- A robot joint's brake squeezes a hardened steel star between two of these on the motor shaft. The star slips when it is stopped.
- Shaft: 28.02 mm across, with two flats 26.4 mm apart. The part must turn with it and slide along it.
- Star: 2 mm thick with a 28.3 mm bore, and solid out to 45 mm.
- Behind one part lies a shaft shoulder of only 30 mm diameter; behind the other, the 42 mm outer edge of a disc spring. Each has 1 mm of the shaft's length.
- Force up to 490 N. Friction should be 0.3 to 0.45, without oil.
- The faces stay dry, between sealed bearings.
- Six in each arm, 6,000 a year.

Bronze on hardened steel runs dry without seizing, and the bronze is the cheap side to wear. At 6,000 a year a flat ring is blanked from 1 mm phosphor bronze strip in one stroke, then tumbled so that no burr scores the star.

The outside is 42 mm, to take the spring's edge. The face then has about 750 mm², and 490 N gives 0.65 MPa if it spreads evenly. The narrow shoulder behind one washer means that it won't quite do so, and the slip torque has to be measured.

The hole is 28.15 mm with two flats 26.55 mm apart, which leaves 0.13 to 0.15 mm of play to slide. Pressed evenly, one face passes up to 0.45 × 490 N × 17.7 mm = 3.9 N m to the shaft through these flats. If only its rim bears, under the spring's edge, the lever is 21 mm and the most is 4.6 N m. All slip thus stays between bronze and star, and neither spring nor shoulder wears.

CAD program (CadQuery, mm):

```python
"""Large friction washer."""

import cadquery as cq

WASHER_T = 1
WASHER_PLAY = 0.15

brake = 28
groove = 26.6
flats = groove - 0.2
friction_d = brake + 14

hole = (
    cq.Workplane("XY")
    .circle((brake + WASHER_PLAY) / 2)
    .extrude(WASHER_T)
    .intersect(
        cq.Workplane("XY")
        .rect(friction_d, flats + WASHER_PLAY)
        .extrude(WASHER_T)
    )
)
washer = cq.Workplane("XY").circle(friction_d / 2).extrude(WASHER_T).cut(hole)

result = washer
```
